A small satellite sends its pictures at 8.2 GHz from a 13 mm metal disc on its earth-facing side. The part wanted here carries that disc over a ground plane and feeds it from behind.

Datum: the disc's centre on the body panel's outer face; x across, y toward the wing's hinge, in mm.

- The panel has a 12 mm opening at the centre for the coaxial socket, which sits on the plate's back at (0, -2.5).
- M2 threads lie behind the panel at (±34.25, ±44.25); screw heads are 2 high.
- A folded wing ends at y = 41.0 within x = ±29, and at y = 50.0 outside that.
- A light sensor, 4.4 x 3.9, sits at (5, -48.5).
- Nothing may stand more than 4.9 off the panel.
- Ground plane: at least two wavelengths (73 mm) each way.
- Launch: its own weight at 42 g. Then vacuum, sun and shade.
- Two a year.

The ground plane sets the size. At 8.2 GHz two wavelengths are 73 mm, and the body of the plate is 77 x 80 mm. Its upper edge at y = 40 stops 1 mm short of the wing's tip.

The screws lie beyond that edge, so four ears, 8.5 mm square, reach out to them at the corners. The upper ears end at y = 48.5, 1.5 mm from the wing, and begin at x = 30, 1 mm beside its tongue. Where ear and edge meet in a 2 mm radius, 0.6 mm is left to the tongue's corner. Between the lower ears the plate is cut back to y = -40, which leaves the light sensor open to the sky.

It is a circuit board, since disc land and ground plane are then etched in place, and a plated hole can join the socket to the disc. Without that hole the disc would get no signal, since etching cannot carry copper through the plate's 2 mm. It lies over the socket at (0, -2.5) and is 0.8 mm wide once plated, with the ground plane etched clear around it. It is listed with the FR4 boards, but its laminate is a low-loss PTFE and glass grade, because ordinary epoxy board wastes power at this frequency.

At 2 mm thick, with 2 mm screw heads, it stands 4.0 mm off the panel, inside the 4.9 mm limit.

The model, in build123d:

```python
"""Patch plate."""

from build123d import *

CLEAR = {1.6: 1.8, 2: 2.2, 2.5: 2.7, 3: 3.2}
PATCH_WIDTH = 77
PATCH_HEIGHT = 80
PATCH_THICK = 2
PATCH_EAR = 8.5
PATCH_SOCKET = -2.5  # the socket lies this far from the disc's centre
FEED_HOLE = 0.8  # plated, from the socket to the disc; the ground plane is etched clear around it
PATCH_SCREWS = [(i * (PATCH_WIDTH - PATCH_EAR) / 2, j * (PATCH_HEIGHT + PATCH_EAR) / 2) for i in (-1, 1) for j in (-1, 1)]

with BuildPart() as part:
    with BuildSketch():
        Rectangle(PATCH_WIDTH, PATCH_HEIGHT + 2 * PATCH_EAR)
        with Locations(*[(0, side * (PATCH_HEIGHT / 2 + PATCH_EAR)) for side in (-1, 1)]):
            RectangleRounded(PATCH_WIDTH - 2 * PATCH_EAR, 2 * PATCH_EAR, 2, mode=Mode.SUBTRACT)
        with Locations(*PATCH_SCREWS):
            Circle(CLEAR[2] / 2, mode=Mode.SUBTRACT)
        with Locations((0, PATCH_SOCKET)):
            Circle(FEED_HOLE / 2, mode=Mode.SUBTRACT)
    extrude(amount=PATCH_THICK)

result = part.part
```
